- Sets the height between two wafer levels on a moving carrier. It is clamped between the carrier's lower wing and the finger above.
- Datum: wafer axis; x outward, y along the carrier. The piece is needed at +y and, mirrored, at -y.
- Wing to finger: 4.5 mm, parallel.
- Two M2.5 screws pass through at (159.5, 32) and (159.5, 42). Two 2.5 mm dowels, which locate the finger on the wing, pass at (160, 26) and (160, 37).
- Room: the carrier's root block ends at y = 22. The lower wafer pad's back edge runs from (155.4, 29.3) to (150.1, 49.7), and its pocket reaches 0.45 mm further out. A fixed wall stands at x = 170; the carrier moves 2 mm towards it.
- Load: up to 11 N sideways on the finger's pad.
- Cleanroom. Static charge must pass from finger to wing.
- 600 a year.

The 4.5 mm gap fixes the thickness, and any error in it goes straight into the wafer pitch, so both faces are milled flat and parallel.

It is aluminium 6061-T6 with electroless nickel. Anodising would insulate the finger from the wing, while nickel lets the charge through.

All four holes are 2.9 mm. The dowels therefore pass with 0.4 mm of play and locate finger and wing directly; the spacer needn't locate anything.

The inner edge slants along the lower pad and stays about 0.5 mm behind its pocket. The root end starts at y = 22.5, 0.5 mm clear of the carrier's block, so the spacer lies flat without touching it. The outer edge is at x = 163.5, which leaves 4.5 mm to the wall with the carrier open.

The piece is a plain plate with through holes and no upper or lower side. Turned over, it fits the mirrored place, so one part serves both.

The model, in build123d:

```python
"""Narrow spacer."""

from build123d import *

HANG = (Align.CENTER, Align.CENTER, Align.MAX)
CLEAR = {2: 2.4, 2.5: 2.9, 3: 3.4, 4: 4.5, 5: 5.5}
SPACER_T = 4.5
BACK_CORNER = 3
ROOT_PLAY = 0.5
SPACER_HEEL = 4.5
ROOT_X = 157
FINGER_DOWEL_D = 2.5
NARROW = dict(angle=14.5, back=163.5, root=22, neck=152, heel=(154, 23), finger_heel=154, seat=(158.2, -12.5), spacer=(152, 46), screws=[(159.5, 32), (159.5, 42)], dowels=[(160, 26), (160, 37)])


def drill(places, diameter, depth):
    with Locations(*places):
        Cylinder(diameter / 2, depth, align=HANG, mode=Mode.SUBTRACT)


hand = NARROW

(nose, end), back, root = hand["spacer"], hand["back"], hand["root"] + ROOT_PLAY
with BuildPart() as part:
    with BuildSketch():
        Polygon((ROOT_X, root), (back, root), (back, end - BACK_CORNER), (back - BACK_CORNER, end), (nose, end), (ROOT_X, root + SPACER_HEEL), align=None)
    extrude(amount=SPACER_T / 2, both=True)
    drill([(x, y, SPACER_T / 2) for x, y in hand["screws"]], CLEAR[2.5], SPACER_T)
    drill([(x, y, SPACER_T / 2) for x, y in hand["dowels"]], CLEAR[FINGER_DOWEL_D], SPACER_T)

result = part.part
```
